**End cover of a low hospital transport vehicle**

- Datum: centre line, floor, and the seam with the side covers.
- At the seam it continues their section: 612 mm wide at 136 mm height, sides leaning in 1°, shoulder radius 20 mm, top at 308 mm. A fixed plate overlaps its top by 16 mm.
- Inside it lies over a frame 580 mm wide, 304 mm high with its top edges rounded 11 mm for the first 25 mm ahead of the seam and 286 mm high from there to its end at 100 mm. It clears a scanner 204 mm high that reaches to 284 mm.
- The bumper's tip is 312 mm ahead; the cover stays behind it.
- On top: stop button (22 mm) at 218 mm on the centre line; a 22 mm and a 16 mm button at 235 mm, 88 and 116 mm to either side. People press them standing.
- An amber lamp round each front corner, 183 mm up.
- Four ABS pieces bonded inside hold it: two blocks, 170 mm to either side, slide onto dowels in the frame's end, and two posts at 200 mm, 140 mm to either side, take M5 screws from below.
- It drives under carts with 370 mm of height; the stop button is 36 mm tall.
- Shoe knocks, disinfectant.
- 120 a year, plus 120 for the other end with a few more holes.

A shell 612 mm wide, needed 240 times a year in two drillings, suits vacuum forming: one tool, with the holes drilled afterwards in a jig. ABS forms well and takes knocks. Disinfectants with alcohol or quaternary ammonium can crack it where it is under stress, so the hospital's own must be tried on strained samples before the first order. The wall is drawn 4 mm, but a 4 mm sheet doesn't leave that: the shell has 0.28 m² of surface over an opening of 0.154 m², so even with two formed back to back it averages 4 × 0.154 / 0.28 = 2.2 mm. The sheet must be 6 mm, which leaves 3.3 mm, drawn into a hollow tool that keeps the outside true; how thin it draws at the corners must be checked on first samples.

In plan the front is an arc of 345 mm radius, blended into the sides, and ends 7 mm behind the bumper's tip. The sides' 1° lean is also the draft that lets the shell off its tool.

From 52 mm ahead of the seam the top falls at 15.5°. That tilts the buttons toward a standing person and brings the stop button's head down to about 300 mm, 70 mm below a cart. The inner face still passes 4.5 mm over the frame wall. A 200 mm radius softens the change of slope.

Bottom and back are open, so that the cover can slide on under the overlapping plate. Plate and frame leave 308 − 304 = 4 mm there, in which a 4 mm wall would have no play. Over the first 26 mm ahead of the seam the top is therefore 3.5 mm thick between the shoulders, which leaves 0.5 mm; where the formed wall is thicker, it is milled down to that from inside. Nine holes serve three buttons and two lamps.

The part in CadQuery (millimetres):

```python
"""Nose cover. x runs from the centre line, z from the floor, and y forward from the vehicle's middle: the seam is at y = 540."""

import math
import cadquery as cq

HALF_W, NOSE_TIP, NOSE_R, NOSE_CORNER_Y = 306, 845, 345, 615  # the hood in plan
HOOD_PLAN = (HALF_W, NOSE_TIP, NOSE_R, NOSE_CORNER_Y)
HOOD_Z0, HOOD_Z1, SHOULDER, WALL, SEAM_Y = 136, 308, 20, 4, 540
DRAFT = 1  # the hood's sides lean in
SLOPE, BROW_Y, BROW_R = 15.5, 592, 200  # the falling top of a nose
THIN_W, THIN_L, THIN_T = 568, 26, 3.5  # the top's back edge, milled from inside to slide between plate and frame
STOP_AT = (0, 758)
START_AT = (88, 775)
RESET_AT = (-116, 775)
BUTTON_HOLE, SMALL_BUTTON_HOLE = 22.5, 16.5  # for 22 and 16 mm buttons; IEC 60947-5-1 has 22.3 to 22.7 and 16.2 to 16.4
LAMP_Z = 183
LAMP_SCREW_ANGLES, LAMP_LEAD_ANGLE = (40, 51), 45.5
CLEAR = {3: 3.4, 4: 4.5, 5: 5.5, 6: 6.6, 8: 9, 10: 11}  # ISO 273


def tan(angle):
    return math.tan(math.radians(angle))


def polar(r, angle, centre=(0, 0)):
    return (centre[0] + r * math.cos(math.radians(angle)), centre[1] + r * math.sin(math.radians(angle)))


def bow_corner(half, tip, r, corner_y):
    """The radius of the arcs that blend a bow into the straight sides, and the angle that they span."""
    rise = corner_y - tip + r
    radius = (r**2 - half**2 - rise**2) / (2 * (r - half))
    return radius, math.degrees(math.atan2(rise, half - radius))


def bow(plan, back_y, inset, z):
    half, tip, r, corner_y = plan
    radius, span = bow_corner(*plan)
    x, y, corner_r = half - inset, corner_y, radius - inset
    right, left = (half - radius, corner_y), (radius - half, corner_y)
    return (
        cq.Workplane("XY", origin=(0, 0, z))
        .moveTo(x, y)
        .threePointArc(polar(corner_r, span / 2, right), polar(corner_r, span, right))
        .threePointArc((0, tip - inset), polar(corner_r, 180 - span, left))
        .threePointArc(polar(corner_r, 180 - span / 2, left), (-x, y))
        .lineTo(-x, back_y)
        .lineTo(x, back_y)
        .close()
        .val()
    )


def top_z(y, inset=0):
    return HOOD_Z1 - (y - BROW_Y) * tan(SLOPE) - inset / math.cos(math.radians(SLOPE))


def on_top(x, y):
    """A place on the cover's sloping top, with z outward."""
    return cq.Location(cq.Vector(x, y, top_z(y)), cq.Vector(1, 0, 0), -SLOPE)


def on_bow(angle):
    """A place on the nose's wall at the height of the lamps, with z outward."""
    x, y = polar(NOSE_R - (LAMP_Z - HOOD_Z0) * tan(DRAFT), angle, (0, NOSE_TIP - NOSE_R))
    turn = cq.Location(cq.Vector(x, y, LAMP_Z), cq.Vector(0, 0, 1), angle + 90)
    return turn * cq.Location(cq.Vector(0, 0, 0), cq.Vector(1, 0, 0), 90 - DRAFT)


def nose_body(inset=0, beyond=0):
    """The solid nose, so far inside its skin, and run on so far past its two trimmed edges."""
    foot, top, back = HOOD_Z0 - beyond, HOOD_Z1 - inset, SEAM_Y - beyond
    brow_y, front = BROW_Y - inset * tan(SLOPE / 2), NOSE_TIP + 20
    sections = [bow(HOOD_PLAN, back - 20, inset + (z - HOOD_Z0) * tan(DRAFT), z) for z in (foot, top + 20)]
    run = (BROW_R - inset) * tan(SLOPE / 2)  # from the brow's corner to the ends of its arc
    brow_end = polar(run, -SLOPE, (brow_y, top))
    side = (
        cq.Workplane("YZ")
        .moveTo(back, 0)
        .lineTo(back, top)
        .lineTo(brow_y - run, top)
        .tangentArcPoint(brow_end, relative=False)
        .lineTo(front, top_z(front, inset))
        .lineTo(front, 0)
        .close()
        .extrude(HALF_W + 20, both=True)
    )
    return (
        cq.Workplane(obj=cq.Solid.makeLoft(sections, True))
        .intersect(side)
        .edges()
        .filter(lambda e: e.BoundingBox().zmin > LAMP_Z and e.BoundingBox().ymax > SEAM_Y + 1)
        .fillet(SHOULDER - inset)
    )


NOSE_HOLES = [(on_top(*STOP_AT), BUTTON_HOLE), (on_top(*START_AT), BUTTON_HOLE), (on_top(*RESET_AT), SMALL_BUTTON_HOLE),
              *[(on_bow(a), CLEAR[4]) for angle in LAMP_SCREW_ANGLES for a in (angle, 180 - angle)],
              *[(on_bow(a), 10) for a in (LAMP_LEAD_ANGLE, 180 - LAMP_LEAD_ANGLE)]]

cover = nose_body().cut(nose_body(WALL, 5))
cover = cover.cut(
    cq.Workplane("XY", origin=(0, SEAM_Y, HOOD_Z1 - THIN_T - WALL))
    .box(THIN_W, 2 * THIN_L, WALL, centered=(True, True, False))
)
for place, d in NOSE_HOLES:
    cover = cover.cut(cq.Workplane(cq.Plane(place)).circle(d / 2).extrude(2 * WALL, both=True))

result = cover
```
